Beginners break propellers more than anything else on a quadcopter. This one turns clockwise seen from above and pushes air down. Heights are from the motor's seat.

- Thrust: 17 N at 30,000 rpm, with 0.21 N m at the shaft.
- Seat: flat, 11 mm across.
- Shaft: 4.98 mm in diameter up to 4.6 mm. An M5 thread runs from 6.3 to 13.8 mm.
- Nut: 5.8 mm high with an 11.8 mm flange. It must engage fully.
- The next propeller, of equal size, turns on an axis 136 mm away. Keep 5 mm between the discs.
- It should bend in a light strike and not shatter.
- 4,000 a year, plus spares.

Twisted blades in these numbers justify a mould, and polycarbonate is tough enough to bend in a strike.

The 136 mm spacing allows 131 mm across; I take 129.5 mm with three blades. At 40 mm radius the blade stands at about 26°, a pitch of 120 mm. Whether that gives 17 N within 0.21 N m needs a thrust test.

At 30,000 rpm a blade of about 1 g pulls on its root with some 300 N. Over 30 mm² that is 10 MPa, before bending. The blades rise slightly outward, so this pull works against the bending from thrust. A blend thickens each root where it meets the hub.

The hub is 13 mm across and 6.8 mm high. That covers the start of the thread and leaves 1.2 mm of shaft above the nut. Its bore is 5 mm. Six small cores thin the hub's heavy wall, which would otherwise sink, and the nut's flange covers them. The hub has 0.7° of draft.

CAD program (CadQuery, mm):

```python
"""Propeller CW."""

import math
import cadquery as cq

HUB_D, HUB_H, HUB_BORE, HUB_DRAFT, BLADES = 13, 6.8, 5, 0.7, 3
HUB_CORES, HUB_CORE_D, HUB_CORE_AT, HUB_CORE_DEEP = 6, 1.7, 4.4, 4.8
NOSE_LAND, TRAILING_EDGE, CAMBER = 0.15, 0.3, 0.04
ROOT_BLEND, ROOT_BLEND_L = 1.2, 4  # what the blend adds to a blade's thickness at the hub, and where it has run out
AEROFOIL = [(0, 0), (0.06, 0.48), (0.17, 0.82), (0.38, 0.97), (0.64, 1), (0.82, 0.93), (0.92, 0.74), (0.98, 0.41), (1, 0)]
BLADE_ROWS = [  # radius, leading edge (y, z), trailing edge (y, z), thickness; the blade is coned so that its pull nearly cancels the bending by thrust
    (3, 3.9, 4.2, -4.2, 1.8, 3.2), (4.5, 4.2, 4.6, -4.5, 1.7, 3.2), (6, 4.5, 5.1, -4.9, 1.6, 3.1), (7.5, 4.8, 5.8, -5.3, 1.5, 3.0), (9, 5.1, 6.5, -5.8, 1.3, 2.9),
    (11, 5.4, 7.1, -6.4, 1.1, 2.6), (14, 5.9, 7.8, -7.1, 0.8, 2.2), (19, 6.4, 8.5, -7.6, 0.7, 1.8), (26, 6.9, 8.8, -7.1, 1.0, 1.5), (33, 6.9, 8.5, -6.0, 1.8, 1.35),
    (40, 6.5, 8.1, -5.0, 2.6, 1.25), (47, 5.7, 7.5, -4.2, 3.2, 1.2), (53, 4.6, 7.0, -3.7, 3.7, 1.15), (58, 3.3, 6.5, -3.4, 4.1, 1.1),
    (61.5, 2.1, 6.1, -3.1, 4.3, 1.0), (63.5, 1.1, 5.7, -2.8, 4.5, 0.85), (64.7, -0.1, 5.3, -2.2, 4.7, 0.5)]


def camber_line(row, hand):
    """Points from the trailing to the leading edge, each with the blade's half thickness there."""
    r, lead_y, lead_z, trail_y, trail_z, thick = row
    chord, points = math.hypot(lead_y - trail_y, lead_z - trail_z), []
    for along, full in AEROFOIL:
        y, rise = trail_y + (lead_y - trail_y) * along, trail_z + (lead_z - trail_z) * along + 4 * CAMBER * chord * along * (1 - along)
        land = TRAILING_EDGE + (NOSE_LAND - TRAILING_EDGE) * along
        blend = ROOT_BLEND * min(max(1 - (math.hypot(r, y) - HUB_D / 2) / ROOT_BLEND_L, 0), 1) ** 2
        points.append((cq.Vector(r, hand * y, rise), (land + (thick - land) * full + blend) / 2))
    return points


def curve(points):
    """Runs ever more slowly toward the leading edge, which rounds the nose."""
    return cq.Edge.makeSpline(points, parameters=[1 - math.sqrt(1 - along) for along, _ in AEROFOIL])


def blade(hand):
    sections = []
    for row in BLADE_ROWS:
        back, face = ([at + cq.Vector(0, 0, side * half) for at, half in camber_line(row, hand)] for side in (1, -1))
        sections.append(cq.Wire.assembleEdges(
            [curve(back), cq.Edge.makeLine(back[-1], face[-1]), curve(face), cq.Edge.makeLine(face[0], back[0])]))
    return cq.Solid.makeLoft(sections)


hand = -1

hub, draft = HUB_D / 2, HUB_H * math.tan(math.radians(HUB_DRAFT))
_, lead_y, lead_z, trail_y, trail_z, _ = BLADE_ROWS[0]
heel = (  # under a blade the hub lies in the mould's other half, so its draft runs the other way
    cq.Workplane("YZ", origin=(hub / 2, 0, 0))
    .polyline([(hand * trail_y, 0), (hand * lead_y, 0), (hand * lead_y, lead_z), (hand * trail_y, trail_z)])
    .close()
    .extrude(hub)
    .intersect(cq.Workplane(obj=cq.Solid.makeCone(hub + draft, hub + 2 * draft, HUB_H)))
)
around = cq.Workplane("XY").polarArray(0, 0, 360, BLADES)
cores = (
    cq.Workplane("XY", origin=(0, 0, HUB_H - HUB_CORE_DEEP))
    .polarArray(HUB_CORE_AT, 180 / HUB_CORES, 360, HUB_CORES)
    .eachpoint(cq.Solid.makeCone(HUB_CORE_D / 2 - 0.1, HUB_CORE_D / 2, HUB_CORE_DEEP), True)
)
prop = (
    cq.Workplane(obj=cq.Solid.makeCone(hub, hub - draft, HUB_H))
    .union(around.eachpoint(heel.val(), True))
    .union(around.eachpoint(blade(hand), True))
    .cut(cq.Workplane("XY").circle(HUB_BORE / 2).extrude(HUB_H))  # M5 propeller shaft, H7
    .cut(cores)
)

result = prop
```
